The back of a rover's camera pod needs a cover that keeps dust off the camera's circuit board and opens without tools. Two per rover makes eight a year.

Distances run rearward from the pod's rear shoulder, which is 31 mm across. A male thread M28 × 0.75 ends at 6 mm. The camera's board, 26 mm across, lies on that end and is 1.6 mm thick. Its plug stands up to 10.6 mm, and the lead leaving it has to turn back into a notch in the pod; leave at least 5 mm behind the plug for that. Two small screw heads, 1.6 mm high, sit on the board 22.5 mm apart.

The cover turns and tilts with the camera, in the open, in dry dust. It carries nothing but a hand's grip.

Depth is what this cover is about. Its inside reaches 17 mm behind the shoulder, which leaves 6.4 mm behind the plug for the lead's bend. With a 2 mm end the cap is 19 mm long.

The outside is 31 mm, the same as the pod's shoulder, so the joint runs flush but for the 0.3 mm groove that the cap's chamfered edge leaves. The female M28 × 0.75 thread is 6.5 mm long, a little more than the pod's 6 mm, so the cap closes on the shoulder and does not jam on the end of the pod's thread. Over the thread 1.5 mm of wall remains. Behind it the bore stays at the thread's core, 27.25 mm, which clears the 26 mm board and the screw heads.

With eight a year and every surface round, it is turned from 6061 bar and anodised. The fine thread suits the thin wall, and the rear edge has a 3 mm radius for the hand.

The part in build123d (millimetres):

```python
"""Pod cap. z = 0 is the pod's rear shoulder, and rearward is -z."""

from build123d import *

EDGE = 0.3
CAP_T = 2
POD_REAR_D = 31
POD_CAP_THREAD = 28
FINE = 0.75
POD_CAP_L = 19
THREAD_L = 6.5


def C(size):
    return chamfer, size


def R(size):
    return fillet, size


def outline(corners, plane=Plane.XY):
    """A closed sketch through (u, v) corners; a third entry, C(size) or R(size), breaks that corner."""
    points = [c[:2] for c in corners]
    if sum(a[0] * b[1] - b[0] * a[1] for a, b in zip(points, points[1:] + points[:1])) < 0:
        points.reverse()
    with BuildSketch(plane, mode=Mode.PRIVATE) as drawn:
        Polygon(*points, align=None)
        for u, v, *breaks in corners:
            for kind, size in breaks:
                kind(drawn.vertices().sort_by_distance((u, v, 0))[0], size)
    return drawn.sketch


def half_section(*corners):
    """(radius, z) corners of a turned piece."""
    return outline(corners, Plane.XZ)


core = (POD_CAP_THREAD - FINE) / 2
with BuildPart() as cap:
    revolve(half_section((POD_CAP_THREAD / 2, 0), (POD_REAR_D / 2, 0, C(EDGE)), (POD_REAR_D / 2, -POD_CAP_L, R(3)), (0, -POD_CAP_L), (0, CAP_T - POD_CAP_L), (core, CAP_T - POD_CAP_L), (core, -THREAD_L), (POD_CAP_THREAD / 2, -THREAD_L)), Axis.Z)

result = cap.part
```
